- Closes the cleaning hatch at the front of a boiler's condensate sump. A service engineer removes it once a year.
- Datum: the middle of three M5 threads in the sump's machined front face; the others are 115 mm to its left and right. All three run through into the sump, so each screw has a sealing O-ring under its head.
- Two slots to be covered, each 95 × 10 mm, centred 57.5 mm to either side.
- The flat face is at least 252 mm long and reaches 12 mm above and below the datum.
- Between face and cover lies a sponge strip, 2.4 mm thick, which 1.6 mm washers at the screws stop from being squeezed further. Expect it to push back at about 40 kPa.
- Inside: acid condensate and flue gas at up to about 100 °C.
- Quantity: 30,000 a year.

Acid condensate rules out plain and zinc-coated steel. The cover is aluminium 5052-H32, which holds almost no copper and so resists it.

The thickness follows from the sponge. It has 0.8 mm of squeeze, and the cover must not bow that away between screws 115 mm apart. About 12 mm of the sponge's width is backed beside the slots, so it pushes with 0.04 × 12 = 0.48 N/mm. A 3 mm plate, 22 mm wide, then bows about 0.13 mm. At half the thickness it would be an eighth as stiff and give away much of the squeeze.

The outline is 250 × 22 mm with 6 mm corners, so it stays on the flat face and overlaps the slots by 6 mm above and below. Three 5.5 mm holes take the screws. The plate is pierced and blanked in one stroke, then tumbled to take off the burrs.

CAD program (CadQuery, mm):

```python
"""Sump cover, drawn lying on its rear face: y is up on the boiler and z points out of it.
The origin is on the middle screw's axis, 1.6 mm in front of the sump's face."""

import cadquery as cq

T_COVER = 3
M5_CLEAR = 5.5
HATCH, HATCH_SCREWS = (250, 22, -84, 22), (-115, 0, 115)  # the cover's length and height, then two places on the sump that are not used here; the screws' places along the cover

t = T_COVER
hole = M5_CLEAR

result = (
    cq.Workplane("XY")
    .box(*HATCH[:2], t, centered=(True, True, False))
    .edges("|Z")
    .fillet(6)
    .faces(">Z")
    .workplane(origin=(0, 0, 0))
    .pushPoints([(x, 0) for x in HATCH_SCREWS])
    .hole(hole)
)
```
